For tiny screws, a pocket tool carries a double-ended bit in a folding holder. Datum: the holder's 4.4 mm pivot pin, x along the open tool.

- Bit: hexagon, 1.5 mm across flats, 32 mm long, lying from x 5 to 37 at y -0.8. It has a groove 3.1 mm from each end and is pulled out to be turned round.
- Catch: a 0.7 mm wire spring with an eye 2.3 mm across and a 9 mm leg whose end must drop into the rear groove.
- Width: 3 mm for the body. Then a 1.4 mm gap to the scissors, in which the scissors' spring, a loop 5.8 mm inside, needs a seat round the pin.
- Lock: a sprung bar at x -1 to 1, its end at y -4.4, the rear flank leaning 8°. It may be pushed out to 5.8 mm. It locks the holder open and holds it stowed, at 184.9°. There the holder's edge rests on the bar's hinge, a boss 3.4 mm across at x -11.5, y -5.2.

A nail lifts it. Torque 0.2 N·m; sweat; 500,000 a year.

A hexagonal socket, a blind pocket for the spring and a boss in one small piece point to metal injection moulding, with a slide for the socket. The material is 420 stainless at 48 HRC, since the lock bar and the bit both wear it.

The socket is 1.6 mm across flats, 0.05 mm clear on each side, and grips the bit from x 13.5 to 19. Behind it a window leaves the bit's rear end open, so the spring's leg can reach the groove. The spring's eye is sprung into a keyhole 2.2 mm across, 0.1 mm tight, with 1.15 mm of metal left behind it.

The boss is 5.8 mm across and 1.4 mm high: it spaces the scissors and carries their spring's loop. The base's 5.45 mm radius lifts the bar within its limit. A notch locks the holder open, and a flat set for 184.9° plus 2° draws it shut. A hook on the edge takes the nail.

The model, in OpenSCAD:

```openscad
// Small holder.

$fn = 96;
eps = 0.01;

BORE = 4.5;
BAR_W = 2;
BAR_DOWN = 4.4;
BAR_TAPER = 8;  // one flank of the bar tapers; it wedges in the holder's notch BAR_DOWN from the pivot pin
NOTCH_FLOOR = 4.2;
BASE_R = 5.45;
BASE_FLAT = 4.3;
FLAT_LEAD = 2;  // the holder's round base; the bar lies on a flat that is turned so as to pull the holder shut
SHOULDER = [BAR_W / 2, -7.1, 0.5];
SMALL_STOWED = 184.9;
SMALL_T = 3;
BOSS_D = 5.8;
BOSS_H = 1.4;
SMALL_HOLDER = [
    SHOULDER, [15.4, -7.2, 1.5], [16.7, -9, 0.4], [17.8, -8.6, 0.4], [17.2, -7, 0.6],
    [19, -6.4, 1.2], [19, 2.5, 1], [8.5, 2.5, 3], [3.5, BASE_FLAT]
];
SMALL_BIT_AF = 1.5;
SMALL_BIT_X = [5, 37];
SMALL_BIT_Y = -0.8;
SMALL_PLAY = 0.05;
EJECTOR_MARKS = [[16, -5.9], [16, 0.9]];
MARK_D = 1.6;
MARK_DEPTH = 0.1;
SMALL_WINDOW = [[SMALL_BIT_X[0], -3, 0.3], [13.5, -3, 0.3], [13.5, 0.3, 0.3], [SMALL_BIT_X[0], 0.3, 0.3]];
SMALL_WIRE = 0.7;
EYE_AT = [16.8, -3.9];
EYE_R = 0.8;
SMALL_LEG = [170.9, 8.95];
CATCH_TIGHT = 0.1;

function xy(corner) = [corner[0], corner[1]];
function unit(v) = v / norm(v);

// The arc of radius r that rounds corner p between its neighbours a and b.
function fillet(a, p, b, r) =
    let (
        u = unit(a - p),
        v = unit(b - p),
        half = acos(u * v) / 2,
        centre = p + unit(u + v) * r / sin(half),
        start = p + u * r / tan(half) - centre,
        from = atan2(start[1], start[0]),
        turn = (180 - 2 * half) * sign(v[0] * u[1] - v[1] * u[0]),
        steps = ceil($fn * abs(turn) / 360)
    )
    [for (i = [0:steps]) centre + r * [cos(from + turn * i / steps), sin(from + turn * i / steps)]];

// A list of corners, some with a radius.
module plate(corners) {
    n = len(corners);
    polygon([
        for (i = [0:n - 1])
            let (p = xy(corners[i]))
            each len(corners[i]) > 2
                ? fillet(xy(corners[(i + n - 1) % n]), p, xy(corners[(i + 1) % n]), corners[i][2])
                : [p]
    ]);
}

// The notch that takes the lock bar, about the pivot pin.
module notch() {
    side = BAR_W / 2;
    knee = BAR_DOWN + 1;
    polygon([
        [side, -NOTCH_FLOOR],
        [(knee - NOTCH_FLOOR) * tan(BAR_TAPER) - side, -NOTCH_FLOOR],
        [-side, -knee],
        [-side, -9],
        [side, -9]
    ]);
}

module small_socket() {
    corner_r = (SMALL_BIT_AF / 2 + SMALL_PLAY) / cos(30);
    translate([SMALL_WINDOW[1][0] - eps, SMALL_BIT_Y, 0])
        rotate([0, 90, 0])
            cylinder(r = corner_r, h = 10, $fn = 6);
}

module flat() {
    rotate(180 - SMALL_STOWED - FLAT_LEAD)
        translate([-1.5 * BASE_R, BASE_FLAT])
            square([3 * BASE_R, BASE_R]);
}

// the outline on a round base, with a notch that locks it open and a flat that holds it stowed
module outline() {
    difference() {
        union() {
            difference() {
                circle(r = BASE_R);
                notch();
            }
            plate(concat([[BAR_W / 2, BASE_FLAT]], SMALL_HOLDER));
        }
        flat();
        plate(SMALL_WINDOW);
    }
}

// spaces the scissors and carries their spring
module boss() {
    translate([0, 0, -SMALL_T / 2 - BOSS_H])
        cylinder(d = BOSS_D, h = BOSS_H + eps);
}

// keyhole for the spring
module keyhole() {
    eye = EYE_R + SMALL_WIRE / 2;
    translate([EYE_AT[0], EYE_AT[1], SMALL_WIRE / 2 - SMALL_T])
        linear_extrude(SMALL_T) {
            circle(r = eye - CATCH_TIGHT / 2);
            // the leg bears on the slot's side next to the eye
            rotate(SMALL_LEG[0])
                translate([0, -eye])
                    polygon([[0, -0.1], [4, -0.1], [4, SMALL_WIRE + 0.25], [2, SMALL_WIRE], [0, SMALL_WIRE]]);
        }
}

module marks() {
    for (at = EJECTOR_MARKS)
        translate([at[0], at[1], -SMALL_T / 2 - eps])
            cylinder(d = MARK_D, h = MARK_DEPTH + eps);
}

module holder() {
    difference() {
        union() {
            translate([0, 0, -SMALL_T / 2])
                linear_extrude(SMALL_T)
                    outline();
            boss();
        }
        translate([0, 0, -SMALL_T / 2 - BOSS_H - eps])
            cylinder(d = BORE, h = SMALL_T + BOSS_H + 2 * eps);
        keyhole();
        marks();
        small_socket();
    }
}

holder();
```
